A gear reducer breathes through a bought fitting with an M20 × 1.5 thread, 12 mm long, which seals on a 1.5 mm ring on top of the casing's lid. The lid is 4 mm steel sheet, too thin for that thread, and has a 28 mm hole; this part is welded into it from below. It must pass air, and also fresh oil poured in with the fitting removed, but keep out the oil that the gears throw up from underneath. The lid goes down over an opening 64 mm wide, and at this spot the gears stay more than 80 mm below the lid. We need 400 a year.

It is a small round part that has to be welded to sheet, so it is turned from S235 bar. A 27.7 mm spigot, 4 mm long, centres it in the lid, and the 36 mm body below gives a shoulder to weld round.

The thread is 16 mm deep, and the fitting uses 10.5 mm of it. Below it the bore runs on but stops at a 3 mm floor, which takes the oil thrown straight up. Air and fresh oil go sideways instead, through a 10 mm cross hole that opens on both sides. The hole's lowest edge is 0.5 mm below the floor, so no oil stays standing in the boss. The body hangs 28 mm under the lid, well clear of the gears.

The part in CadQuery (millimetres):

```python
"""Breather boss."""

import cadquery as cq

PORT_PITCH = 1.5
LID_T = 4
BREATHER_D = 20
BOSS_D, BOSS_L, BOSS_SPIGOT, BOSS_PLAY, BOSS_THREAD, BOSS_FLOOR, VENT_D = 36, 28, 28, 0.3, 16, 3, 10
VENT_Z = BOSS_FLOOR + VENT_D / 2 - 0.5 - BOSS_L

boss = (
    cq.Workplane("XY")
    .circle(BOSS_D / 2)
    .extrude(-BOSS_L)
    .faces(">Z")
    .workplane()
    .circle((BOSS_SPIGOT - BOSS_PLAY) / 2)
    .extrude(LID_T)
    .faces(">Z")
    .workplane()
    .hole(BREATHER_D, BOSS_THREAD)
    .faces(">Z")
    .workplane()
    .hole(BREATHER_D - PORT_PITCH, LID_T + BOSS_L - BOSS_FLOOR)
)

vent = (
    cq.Workplane("YZ", origin=(0, 0, VENT_Z))
    .circle(VENT_D / 2)
    .extrude(BOSS_D, both=True)
)

result = boss.cut(vent)
```
